A drone's two-tier battery has its negative tab at the bottom and its socket at the top, and this conductor joins them. Measure outward from the pack's axis and upward from the tab's top face: the tab is free from 37.1 to 44 mm out, the cells' holder fills everything inside 37.1 mm, an insulating sleeve closes the pack at a radius of 45.5 mm up to a height of 144.6 mm, the plastic lid's wall closes it at 44.3 mm above that, and the socket's 8 mm wide terminal faces down at a height of 152.1 mm, open for joining from 24.5 to 29.5 mm out. Tab and terminal share a centre line 7 mm to one side of the axis. On that line, 40 mm out, the tab has a 4.3 mm hole. Two insulating plates, at heights of 70.6 to 72.1 mm and 143.1 to 144.6 mm, let the conductor pass by notches on the same line, 10.4 mm wide and open outward from 41.3 mm. It carries 27 A in hover and 87 A at peak, and 150 are made a year.

The route is a C: a short foot on the tab, a straight run up beside the cells, and an arm back in under the terminal. A strip 10 mm wide and 1 mm thick gives 10 mm², so 2.7 A/mm² in hover and 8.7 at the short peak. About 175 mm of copper has 0.3 milliohm and loses 0.2 W in hover.

The upright lies 41.5 to 42.5 mm out, 0.2 mm clear of the floors of the plates' notches. That leaves over 4 mm to the cells' holder, and its far corner stays at a radius of 44.2 mm, inside the sleeve. But at full width that corner would clear the lid's wall by only 0.1 mm, less than a printed lid may stray. So the strip's edge on that side is cut back 1 mm from a height of 144 mm up and round the upper bend; that gives 0.4 mm, and leaves 9 mm² there, with 3 A/mm² in hover and 9.7 at the peak. The foot begins at 37.5 mm, and the arm reaches in to 24 mm, under the whole joining area.

Both ends are flat for welding. The foot's flat is 3 mm long and the tab's hole lies under its middle, so it is welded on the two lands beside the hole, with at least 10 of their 17 mm² fused to match the strip. The strip is laser-cut and bent twice, with a 1 mm inside radius, so it has no joints of its own. The cut edge gives the blank a hand: both bends must go the way that brings this edge to the side away from the pack's axis.

The part in build123d (millimetres):

```python
"""Minus bar. From the lowest tab up the pack's side to the socket; x is outward from the pack's axis, y = 0 is the centre line of tab and terminal, 7 mm beside that axis, and its foot stands on z = 0."""

from build123d import *

CELL_L = 70.2
PLATE_T = 1.5
BUS_T = 0.4
BAR_W, BAR_T, BAR_FOOT, BAR_OUT, BAR_END = 10, 1, 37.5, 42.5, 24  # copper bars of 10 mm2
LID_CUT_W, LID_CUT_Z = 1, 144  # from this height up, the edge away from the pack's axis, at +y, is cut back to clear the lid's wall by 0.4
FUSE_POST_H = 7.5
TIER_H = CELL_L + 2 * BUS_T + PLATE_T


def outline(*corners):
    """A face through corners (x, y); a third number rounds that corner, or chamfers it if negative."""
    with BuildSketch() as sketch:
        Polygon(*[c[:2] for c in corners], align=None)
        for x, y, size in (c for c in corners if len(c) > 2):
            corner = sketch.vertices().sort_by_distance((x, y, 0))[0]
            fillet(corner, size) if size > 0 else chamfer(corner, -size)
    return sketch.sketch


def section(*corners):
    """A face in the upright XZ plane, through corners (x, z): here the strip seen from its edge."""
    return Plane.XZ * outline(*corners)


def minus_bar_height():
    return 2 * TIER_H - BUS_T + FUSE_POST_H


high, inner = minus_bar_height(), BAR_OUT - BAR_T
with BuildPart() as bar:
    extrude(section((BAR_FOOT, 0), (BAR_OUT, 0, 2 * BAR_T), (BAR_OUT, high, 2 * BAR_T), (BAR_END, high), (BAR_END, high - BAR_T), (inner, high - BAR_T, BAR_T),
                    (inner, BAR_T, BAR_T), (BAR_FOOT, BAR_T)), amount=BAR_W / 2, both=True)
    with Locations((BAR_OUT - 3 * BAR_T, BAR_W / 2 - LID_CUT_W, LID_CUT_Z)):  # the cut ends on the arm's flat, just past the bend
        Box(BAR_W, BAR_W, BAR_W, align=(Align.MIN, Align.MIN, Align.MIN), mode=Mode.SUBTRACT)

result = bar.part
```
